In a 600 V bus plug, four unfused leads stay live with the switch off. Screen them from the switch mechanism and from the hand that changes a fuse, and give them something to be tied to.

Take x from the box's middle, y from the outside of the handle wall, z from the box's underside.

- The mechanism reaches back to y = 19.5; above, the crank comes down to z = 73.
- The leads, 5.6 mm thick, rise at y = 25.8 and x = −76, −30, 17 and 75. Tie them at z = 35.
- The floor's top is at z = 1.5, with 4.2 mm holes at x = ±100, y = 32. Welded flanges, up to z = 3, cover it outside x = ±111.
- The side walls are at x = ±125.5, and the contact base ends at x = ±89.
- Another shield begins at y = 45, z = 69. No gap may admit a 12 mm finger.

It is an indoor box; the leads must stay visible. 3,000 a year.

The screen has to insulate, resist flame and be seen through, so it is clear V0 polycarbonate, 1.5 mm thick. A steel-rule die cuts the blank and the bends are made hot over a form, which is cheap tooling for 3,000 a year.

It is an upright wall with a roof bent back over the leads. The wall's front is at y = 21.5, 2 mm clear of the mechanism. The roof's top is at z = 63.5, well below the crank, and it runs back to y = 39. From there to the other shield is √(6² + 5.5²) = 8 mm, too narrow for a 12 mm finger.

The wall is 244 mm wide, which leaves 3.5 mm at each side. Its lower edge is 3 mm above the floor and passes over the welded flanges. Two feet, 16 mm wide, reach the floor between those flanges and the contact base, and are riveted down.

Each lead has a pair of 4 mm holes, 9 mm apart, so a cable tie can pass round it and back.

The part in CadQuery (millimetres):

```python
"""Lead barrier. Shuts the unfused leads off from interlock and toggle; each is tied between a pair of its holes."""

import cadquery as cq

SHEET = 1.5
BARRIER_Y, BARRIER_Z, BARRIER_HALF, BARRIER_RIVETS = (21.5, 39), 63.5, 122, [(x, 32) for x in (-100, 100)]
TIES_X = (-76, -30, 17, 75)
TIE_Z = 35


def bent(x, half, end, skin):
    """Bent sheet about x: a wall from height end to a flange whose outer face is at skin; the inside radius is SHEET."""
    y, tip = BARRIER_Y
    t = SHEET if skin > end else -SHEET
    return (
        cq.Workplane("YZ")
        .workplane(offset=x)
        .moveTo(y, end)
        .lineTo(y, skin - 2 * t)
        .tangentArcPoint((y + 2 * SHEET, skin), relative=False)
        .lineTo(tip, skin)
        .lineTo(tip, skin - t)
        .lineTo(y + 2 * SHEET, skin - t)
        .tangentArcPoint((y + SHEET, skin - 2 * t), relative=False)
        .lineTo(y + SHEET, end)
        .close()
        .extrude(half, both=True)
    )


barrier = bent(0, BARRIER_HALF, 3 * SHEET, BARRIER_Z)
for x, _ in BARRIER_RIVETS:
    barrier = barrier.union(bent(x, 8, 10, SHEET))

rivets = cq.Workplane("XY").workplane(offset=SHEET).pushPoints(BARRIER_RIVETS).circle(2.1).extrude(SHEET)
ties = (
    cq.Workplane("XZ")
    .pushPoints([(x + dx, TIE_Z) for x in TIES_X for dx in (-4.5, 4.5)])
    .circle(2)
    .extrude(-BARRIER_Y[1])
)

result = barrier.cut(rivets).cut(ties)
```
